A camera of up to 10 kg sits on this crosspiece, which hangs between two tilting arms. The arms are 15 mm thick and 44 mm wide, and their outer faces are 296 mm apart; each ends in a flat foot resting on the part's top, with two M5 threads 24 mm apart and 11 mm deep. A camera plate with a 44.2 mm channel, 9.7 mm deep, rides on top and is clamped from below. It must shift sideways by at least 35 mm either way to centre the camera, while a 3/8-16 screw (9.5 mm) passes up through the middle. Sag under the camera should stay below 0.5 mm. 120 a year, used indoors.

The channel sets the section: 44 mm wide and 10 mm thick, so that the clamp below grips before the plate bottoms on it. A slot 90 mm long and 11 mm wide lets the camera screw move 40 mm either way.

The slot is also the weakest place. With 98 N in the middle of 281 mm between the screw lines, the moment is 6.9 N·m; on 33 × 10 mm of metal that is 12.5 MPa. The sag is at most 0.24 mm.

At the ends the bar is 16 mm thick over 21 mm. That gives depth for M5 heads sunk 5.5 mm from below, with 10.5 mm of metal under each head, and 20 mm screws then enter the arms by 9.5 mm.

Thick ends and a thin middle suit milling from flat 6061-T6 bar, underside first. The bar is then tumbled and anodised.

The part in CadQuery (millimetres):

```python
"""Cradle bar."""

import cadquery as cq

GEAR_T = 5
TILT_GEAR_X = 153
HANGER_T = 15
BAR_W, BAR_T, BAR_END_T, BAR_END_L, BAR_SCREWS, BAR_SLOT = 44, 10, 16, 21, 24, 90
BAR_L = 2 * (TILT_GEAR_X - GEAR_T)
CLEAR = {3: 3.4, 4: 4.5, 5: 5.5, 6: 6.6, 8: 9, 10: 11}
CAP_HEAD = {3: (5.5, 2.5), 4: (7, 3), 5: (8.5, 4), 6: (10, 5), 8: (13, 6)}  # head, key
UNDERSIDE = cq.Plane(origin=(0, 0, -BAR_END_T), xDir=(1, 0, 0), normal=(0, 0, -1))


def make_cradle_bar():
    return (
        cq.Workplane("XY")
        .rect(BAR_L, BAR_W)
        .slot2D(BAR_SLOT, 11)
        .extrude(-BAR_T)
        .rarray(BAR_L - BAR_END_L, 1, 2, 1)
        .rect(BAR_END_L, BAR_W)
        .extrude(-BAR_END_T)
        .copyWorkplane(cq.Workplane(UNDERSIDE))
        .rarray(BAR_L - HANGER_T, BAR_SCREWS, 2, 2)
        .cboreHole(CLEAR[5], CAP_HEAD[5][0] + 1, 5.5, BAR_END_T)
    )


result = make_cradle_bar()
```
